- What it does: holds the two side plates of a light robot boom apart and square, and anchors the servo leads that run along the boom.
- The side plates are 3 mm thick and 20 mm deep, with inner faces 20 mm apart.
- Each side plate has two slots for this part, 3.9 mm long and 2.9 wide, centred 5 mm above and 5 mm below the boom's middle line.
- Two flat leads pass, each of three 1.1 mm wires side by side. Each must be gripped separately, and go in without taking its plug off.
- A pupil may tug the leads by hand. The servo drives one side plate only, with up to 0.18 N m.
- 2,000 needed a year, two to a boom.

The part is a 20 x 20 mm square of 3 mm MDF that stands across the boom and fills its depth. Two 4 mm tabs a side press into the slots. Because they are paired, 10 mm apart, the rib resists one side plate turning against the other, as it must when only one is driven.

For the leads I cut two slits into the lower edge, open at the bottom so that a lead goes in sideways with its plug on. They are 1.1 mm wide, as thick as the lead, and 4.5 deep, so its 3.3 mm width lies fully inside. How hard a tug they hold is to be tested. At 7 mm apart, they leave about 6 mm of wood between them and at each side. Chamfers of 0.5 mm at the mouths lead the insulation in. A laser cuts such narrow slits together with the outline.

The model, in OpenSCAD:

```openscad
// Boom rib.

$fn = 96;

SHEET = 3;
TAB_LEAD = 0.5;  // chamfer that starts a tab in its slot
WIRE = 1.1;
BOOM_DEPTH = 20;
BOOM_GAP = 20;
RIB_TAB = 4;
RIB_TAB_PITCH = 10;
// two slits in a rib's lower edge, each as wide as a lead is thick
SLIT_PITCH = 7;
SLIT_DEEP = 4.5;
eps = 0.01;

// A strip whose ends are tabs, with a lead-in at each corner.
module tabs(width, height) {
    hull() {
        square([width, height - 2 * TAB_LEAD], center = true);
        square([width - 2 * TAB_LEAD, height], center = true);
    }
}

// A slit that goes up from the origin, with a lead-in at each side of its mouth.
module slit() {
    mouth = WIRE / 2 + TAB_LEAD + eps;
    polygon([
        [-mouth, -eps],
        [mouth, -eps],
        [WIRE / 2, TAB_LEAD],
        [WIRE / 2, SLIT_DEEP],
        [-WIRE / 2, SLIT_DEEP],
        [-WIRE / 2, TAB_LEAD]
    ]);
}

module rib() {
    linear_extrude(height = SHEET)
        difference() {
            union() {
                square([BOOM_GAP, BOOM_DEPTH], center = true);
                for (side = [-1, 1])
                    translate([0, side * RIB_TAB_PITCH / 2])
                        tabs(BOOM_GAP + 2 * SHEET, RIB_TAB);
            }
            for (side = [-1, 1])
                translate([side * SLIT_PITCH / 2, -BOOM_DEPTH / 2])
                    slit();
        }
}

rib();
```
